- Job: the brake drum at an exoskeleton's knee rides on its own bearing and would spin with the brake. This part ties it to a post on the shank.
- Drum: plain outside of 58 mm radius round the knee axis, wall 6 mm thick. A flange stands 6 mm to one side of the part's middle plane.
- Post: 10 mm diameter, parallel to the axis and 93.4 mm from it.
- The post also carries a strut's fork, which straddles this part. The fork's slot is 10.6 mm wide and its floor is 16 mm from the post's centre; it swings a few degrees.
- The bearing alone must centre the drum. The post may take torque but no radial force, with tolerances of some tenths between the two.
- Load: 4.5 Nm of brake torque either way, often reversed.
- Environment: dust, next to the wearer's calf, so nothing may stand proud.
- Number: 80 a year.

The force is small: 4.5 Nm / 93.4 mm = 48 N at the post. Fit matters more than strength, so 6061 plate does, milled in profile.

The fork sets the thickness. At 10 mm there is 0.3 mm on each side, and 1 mm to the drum's flange. The eye has a 10 mm radius, which stays 6 mm clear of the fork's floor as the strut swings.

A round hole would make the post fight the drum's bearing. The eye therefore has a slot, 10 mm across and 11 mm long toward the axis: snug for torque, free by half a millimetre each way radially.

The other end is a saddle between radii of 58 and 68 mm, spanning 27° each side. Two M4 countersunk screws at ±19° go radially into the drum's wall and lie flush. Fillets of 5.5 mm lead the saddle into the arm.

The model, in CadQuery:

```python
"""Torque arm."""

from math import cos, hypot, radians, sin
import cadquery as cq

DRUM_RIB_R = 58
POST_AT, POST_D = (9, -93), 10
ARM_T, ARM_SPREAD, ARM_SCREWS = 10, 27, (-19, 19)
ARM_REACH = hypot(*POST_AT)
CLEAR = {2: 2.4, 3: 3.4, 4: 4.5, 5: 5.5}


def polar(radius, angle):
    return radius * sin(radians(angle)), -radius * cos(radians(angle))


def clearance(at, size, depth):
    """A countersunk clearance hole, from its mouth inward along +y."""
    r, lead = CLEAR[size] / 2, 1.5
    sunk = 2.24 * size  # diameter of a 90 degree countersink
    return (
        cq.Workplane("XY", origin=at)
        .polyline([(0, -lead), (sunk / 2 + lead, -lead), (r, sunk / 2 - r), (r, depth), (0, depth)])
        .close()
        .revolve(360, (0, 0), (0, 1))
    )


ARM_R, ARM_EYE_R = 68, 10
ARM_SLOT = POST_D + 1  # the post takes only the brake's torque from the arm: the drum's bearing alone centres it

web = (
    cq.Workplane("XY")
    .polyline([(-ARM_EYE_R, -ARM_REACH), (ARM_EYE_R, -ARM_REACH), (16, -60), (-16, -60)])
    .close()
    .extrude(ARM_T / 2, both=True)
)
eye = cq.Workplane("XY").center(0, -ARM_REACH).circle(ARM_EYE_R).extrude(ARM_T / 2, both=True)
slot = cq.Workplane("XY").center(0, -ARM_REACH).slot2D(ARM_SLOT, POST_D, 90).extrude(ARM_T, both=True)

arm = (
    cq.Workplane("XY")
    .moveTo(*polar(DRUM_RIB_R, -ARM_SPREAD))
    .lineTo(*polar(ARM_R, -ARM_SPREAD))
    .threePointArc((0, -ARM_R), polar(ARM_R, ARM_SPREAD))
    .lineTo(*polar(DRUM_RIB_R, ARM_SPREAD))
    .threePointArc((0, -DRUM_RIB_R), polar(DRUM_RIB_R, -ARM_SPREAD))
    .close()
    .extrude(ARM_T / 2, both=True)
    .union(web)
    .edges("|Z")
    .edges(cq.selectors.BoxSelector((-20, -ARM_R, -1), (20, -62, 1)))
    .fillet(5.5)
    .union(eye)
    .cut(slot)
)

bore = clearance((0, -ARM_R, 0), 4, ARM_R - DRUM_RIB_R + 0.5)
for a in ARM_SCREWS:
    arm = arm.cut(bore.rotate((0, 0, 0), (0, 0, 1), a))

result = arm
```
